- Job: holds a soft foam cover over the metal lever at the foot of a back exoskeleton's spine. The cover keeps nuts and pivots from catching on things.
- Seat: the lever's top face, flat anodised aluminium, 114 mm across by 20 mm front to back.
- Above it: the cover's inside, lined with loop cloth, 1.5 mm above that face.
- The cover goes on and comes off by hand, from the rear, for access to the nuts. The lever must not be drilled for it.
- Load: the light cover's own weight, and brushing against shelves.
- Outdoor use, -20 to 50 °C.
- 2,000 a year.

The cover is already lined with loop cloth, so the matching half is hook tape. An adhesive back fixes it to the lever without a hole.

Stock 16 mm tape leaves 2 mm free along each long edge of the 20 mm face, so no edge overhangs and starts to peel. A length of 90 mm stops 12 mm short of each end of the lever. That gives 1,440 mm² of hooks, ample for a light foam piece.

The tape is 1.5 mm thick and fills the gap under the cover. Pulling the cover straight back loads the hooks in shear, where they hold best; lifting its upper edge first peels them. The only work is a straight cut to length, with square corners.

CAD program (CadQuery, mm):

```python
"""Cover hook tape."""

import cadquery as cq

COVER_TAPE_L, COVER_TAPE_W = 90, 16
PAD_TAPE_T = 1.5

result = cq.Workplane("XY").rect(COVER_TAPE_L, COVER_TAPE_W).extrude(PAD_TAPE_T)
```
